This is the closing cover under a guitar pedal. The pedal stands on it, and it passes a 500 N stamp from the housing walls to the floor.

Take the housing's rim plane as datum. The rim is 111 x 60 mm with 4.5 mm corners. The opening inside is 107 x 54.8 mm, less a boss of 3.5 mm radius round each screw axis. The bosses have #6-32 threads, 7.5 mm deep, on a 101.5 x 51 mm grid. The circuit board's underside is 6 mm above the rim, and a pad between board and cover needs a gap of 8.5 mm.

The underside must take hook-and-loop tape, with nothing proud, and offer a place for a 7.5 x 15 mm badge. The cover completes the circuit's electrical screen, and its outside gets scuffed on stage. It comes off for repairs. We need 10,000 a year.

The pad's gap puts the inner floor 2.5 mm below the rim. With a 2 mm floor, the cover is 4.5 mm deep. I die-cast it in aluminium A380, which conducts and forms the solid edge, lip and screw lands in one shot. The stamp goes straight down through that edge, so the floor hardly bends.

A lip 1.5 mm high follows the opening and its bosses with 0.5 mm of play, enough for the scatter of two castings. It has 5 degrees of draft.

Countersunk screws 10 mm long sit 0.3 mm below the underside and reach 5.8 mm into the threads. Under each countersink 2.6 mm of metal remains. The badge recess is 0.5 mm deep, which leaves 1.5 mm of floor. Its sides slope, so a mouth of the badge's own 7.5 x 15 mm leaves only 7.1 x 14.6 mm at the bottom, and the badge does not go in. I therefore make the mouth 8.3 x 15.8 mm. The bottom is then 7.9 x 15.4 mm, which leaves 0.2 mm all round the badge for powder and play.

Textured powder protects the outside. Rim and inside are masked, so bare metal meets bare metal and the screen is closed.

The model, in CadQuery:

```python
"""Lid, standing on its underside at z = 0 as in use; the housing's rim plane is at z = 4.5."""

from math import radians, tan
import cadquery as cq

LENGTH = 111
WIDTH = 60
CORNER = 4.5
LID_H = 4.5
SEAM = 0.3
LID_EDGE = 1.5
LID_DRAFT = 3
WALL, SIDE_WALL, INNER_CORNER, INNER_EDGE, BOSS_R = 2, 2.6, 1.8, 1, 3.5  # the housing's sizes, which the lip follows; WALL is also the lid's floor
LIP_H, LIP_T, LIP_PLAY, LIP_DRAFT = 1.5, 1.5, 0.5, 5  # the play takes the castings' scatter
BADGE, BADGE_AT, BADGE_DEEP = (8.3, 15.8), (42, -12), 0.5  # mouth of a shallow recess in the lid; its sloping sides leave 0.2 all round a 7.5 x 15 badge
SCREW_GRID = (101.5, 51)
SCREW_HEAD = 6.9
SCREW_CONE = 82
SCREW_SUNK = 0.3
SCREW_HOLE = 4.2
SINK_D = SCREW_HEAD + 2 * SCREW_SUNK * tan(radians(SCREW_CONE / 2))
SINK_DEEP = (SINK_D - SCREW_HOLE) / 2 / tan(radians(SCREW_CONE / 2))


def room_plan(inset, drawn_in=0):
    """The outline of the room, less an inset, drawn in further by the draft."""
    x = LENGTH / 2 - WALL - inset - drawn_in
    y = WIDTH / 2 - SIDE_WALL - inset - drawn_in
    u = SCREW_GRID[0] / 2 - BOSS_R - inset - drawn_in
    v = SCREW_GRID[1] / 2 - BOSS_R - inset - drawn_in
    points = [
        (x, -v), (x, v), (u, v), (u, y), (-u, y), (-u, v),
        (-x, v), (-x, -v), (-u, -v), (-u, -y), (u, -y), (u, -v),
    ]
    return (
        cq.Sketch()
        .polygon(points + points[:1])
        .vertices("not(<X or >X or <Y or >Y)")
        .fillet(BOSS_R + drawn_in)
        .reset()
        .vertices("<X or >X or <Y or >Y")
        .fillet(INNER_CORNER - drawn_in)
        .reset()
    )


def room(high, angle, inset=0, edge=INNER_EDGE):
    """The inside of the case between four screw bosses, less an inset, narrowing from z = 0."""
    top = room_plan(inset, high * tan(radians(angle)))
    return (
        cq.Workplane("XY")
        .placeSketch(room_plan(inset), top.moved(cq.Location(cq.Vector(0, 0, high))))
        .loft(ruled=True)
        .faces(">Z")
        .edges()
        .fillet(edge)
    )


lid = (
    cq.Workplane(cq.Plane(origin=(0, 0, LID_H), xDir=(1, 0, 0), normal=(0, 0, -1)))
    .placeSketch(cq.Sketch().rect(LENGTH, WIDTH).vertices().fillet(CORNER).reset())
    .extrude(LID_H, taper=LID_DRAFT)
    .faces("<Z")
    .edges()
    .fillet(LID_EDGE)
    .faces(">Z")
    .edges()
    .chamfer(SEAM)
)
lid = lid.union(room(LIP_H, LIP_DRAFT, LIP_PLAY, edge=SEAM).translate((0, 0, LID_H)))
lid = lid.cut(
    room(LID_H + LIP_H - WALL, LIP_DRAFT, LIP_PLAY + LIP_T)
    .rotate((0, 0, 0), (1, 0, 0), 180)
    .translate((0, 0, LID_H + LIP_H))
)

badge = (
    cq.Workplane("XY", origin=(*BADGE_AT, 0))
    .placeSketch(cq.Sketch().rect(*BADGE).vertices().fillet(0.6).reset())
    .extrude(BADGE_DEEP, taper=20)
)
lid = lid.cut(badge)

sink = (
    cq.Workplane("XZ")
    .polyline([
        (0, 0),
        (SINK_D / 2, 0),
        (SCREW_HOLE / 2, SINK_DEEP),
        (SCREW_HOLE / 2 + (LID_H - SINK_DEEP) * tan(radians(LIP_DRAFT)), LID_H),
        (0, LID_H),
    ])
    .close()
    .revolve(360, (0, 0, 0), (0, 1, 0))
)
sinks = cq.Workplane("XY").rarray(*SCREW_GRID, 2, 2).eachpoint(lambda loc: sink.val().moved(loc))

result = lid.cut(sinks)
```
